Two flange joints on a washed-down food gripper need a ring that shuts them at their outer edge. One ring must fit both. Radii are from the flange's axis.

- Own flange: rim radius 33 mm. Its lip lies 1 mm below the contact face, from radius 30.4 mm outward. In the lip is a groove from 30.4 to 31.8 mm, 1.5 mm deep.
- First counterface: a robot flange of radius 31.5 mm with a 0.5 mm edge chamfer.
- Second counterface: a flat plastic seat of radius 33 mm.
- Bolts close both joints until the faces touch.
- The ring must stay in place while the joint is open, also upside down.
- Hot high-pressure jets; no step or slot that holds dirt.
- Fragments must be visible and metal-detectable.
- 6,000 a year.

The smaller counterface decides the section: its flat ends at radius 31 mm. So the ring's ridge sits at 30.7 mm once fitted, and stands 0.6 mm proud. Over a section 3.1 mm high, that is 19 % squeeze.

Further out, the top slopes down to 0.2 mm proud at radius 32.2 mm. This closes the joint's outside on the wider plastic seat. The rim ends at 32.9 mm, which leaves 0.1 mm for it to swell flush with the flange.

A leg 1 mm thick goes into the 1.4 mm groove, and the spare width takes silicone that is squeezed down. The whole section is moulded 0.3 mm further in, so it stretches by 1 % and grips the groove's inner wall when the joint is open.

The material is blue detectable silicone, 50 Shore A, pressed from a weighed charge. The mould parts at the section's corners, so no flash lies on the ridge.

CAD program (OpenSCAD, mm):

```openscad
// Flange seal. Profile ring for the robot's flange and for the plastic seat, as moulded.
// Origin on the flange's axis, level with its lip, 1 mm below the contact face; the leg points down.
// Its top is highest at the inner edge, where the robot's flange meets it.

$fn = 180;

ROBOT_FACE_D = 63;  // of the robot's own flange
FLANGE_R = 33;
LEAD = 0.4;
SEAL_R = 30.4;
SEAL_GAP = 1;
SEAL_BEVEL_R = 32.2;
SEAL_BULGE = 0.1;  // squeezed, its rim swells, and comes flush with the flange's
SEAL_LEG_H = 1.5;
SEAL_LEG_T = 1;  // leaves room in the groove for what is squeezed
SEAL_RIDGE_R = ROBOT_FACE_D / 2 - 0.8;  // over the leg, and inside the 0.5 chamfer of the robot's flange
SEAL_SQUEEZE = 0.6;  // squeezed by 19 %
SEAL_BEVEL_SQUEEZE = 0.2;  // shuts the seam on the plastic seat at the outside
SEAL_TIGHT = 0.3;  // the whole section is moulded so much further in, and stretches by 1 % on to the groove's inner wall

leg = SEAL_R + SEAL_LEG_T;
rim = FLANGE_R - SEAL_BULGE;
proud = SEAL_GAP + SEAL_SQUEEZE;

// Arc of radius r in the outer corner p, between its neighbours a and b, anticlockwise
function fillet(a, p, b, r, steps = 12) =
    let (
        u = (a - p) / norm(a - p),
        v = (b - p) / norm(b - p),
        half = acos(u * v) / 2,
        centre = p + (u + v) / norm(u + v) * r / sin(half),
        start = atan2(u.x, -u.y),
        sweep = 180 - 2 * half
    )
    [for (i = [0:steps]) let (t = start + sweep * i / steps) centre + r * [cos(t), sin(t)]];

module section() {
    top = [
        [rim, SEAL_GAP - 0.1],
        [SEAL_BEVEL_R, SEAL_GAP + SEAL_BEVEL_SQUEEZE],
        [SEAL_RIDGE_R + 0.2, proud],
        [SEAL_RIDGE_R - 0.2, proud],
        [SEAL_R, SEAL_GAP]
    ];
    polygon([
        [SEAL_R, -SEAL_LEG_H + LEAD],
        [SEAL_R + LEAD, -SEAL_LEG_H],
        [leg, -SEAL_LEG_H],
        [leg, 0],
        [rim, 0],
        top[0],
        for (i = [1:3]) each fillet(top[i - 1], top[i], top[i + 1], 0.3),
        top[4]
    ]);
}

rotate_extrude()
    translate([-SEAL_TIGHT, 0])
        section();
```
